- Anchors the small link that bends the last joint of a robot thumb.
- Host: a cast aluminium tongue, 1.9 mm thick, with a 2 mm H7 hole. On the bench its inner and outer faces can both be reached, but nothing may stand out behind it.
- Link: bronze, 1.2 mm thick, eye bored 2.53 mm and 4.2 mm across. It lies along that inner face, turns through a small angle and must not slip off.
- A moving drive rod passes 2.2 mm from the same face.
- Load: 17 N across the pin at rated grip, 40 N with the drive stalled.
- Greased, indoors, 5,000 movements a day.
- Needed: 1,000 a year.

With only 2.2 mm in front of the tongue there is no room for a screw head or a clip, so one turned piece does it all: a shank that presses in, a journal for the link and a thin head that keeps the link on.

The journal is 2.5 mm in diameter and 1.4 mm long, which leaves the link 0.1 mm free on each side. The head is 4 mm across and 0.7 mm thick. Together they stand 2.1 mm out, just clear of the rod.

The step down to the shank seats on the tongue and sets the depth. The shank is 1.9 mm long, so it ends flush. Nothing else holds it, so it is turned to 2.02 mm, js6, for a sure grip in the H7 hole, with a chamfer to lead it in.

Stalled, the link bends the shank at its root with 40 × 0.7 = 28 N·mm, about 35 MPa. Stainless 303 bears that easily and turns cleanly off the bar.

The part in FreeCAD (millimetres):

```python
"""Tip link pin."""

import FreeCAD as App
import Part
from FreeCAD import Vector

LINK_PIN_D = 2.5
SMALL_PIN_D = 2
BUSH_PRESS = 0.02
LINK_T = 1.2
LINK_PLAY = 0.1
TONGUE_Z = (4.7, 6.6)
TIP_PIN_HEAD = (4, 0.7)


def tip_pin_profile():
    """As (r, z), from the shank's end; its shoulder lies at z = 0, and its head keeps the tip link on."""
    r, length, journal, (head, height) = (SMALL_PIN_D + BUSH_PRESS) / 2, TONGUE_Z[1] - TONGUE_Z[0], LINK_T + 2 * LINK_PLAY, TIP_PIN_HEAD
    return [(r - 0.2, -length), (r, 0.2 - length), (r, 0), (LINK_PIN_D / 2, 0), (LINK_PIN_D / 2, journal), (head / 2, journal), (head / 2, journal + height)]


side = tip_pin_profile()
points = [Vector(r, 0, z) for r, z in [(0, side[0][1]), *side, (0, side[-1][1])]]
profile = Part.Face(Part.makePolygon(points + points[:1]))

result = profile.revolve(Vector(0, 0, 0), Vector(0, 0, 1), 360)
Part.show(result)
```
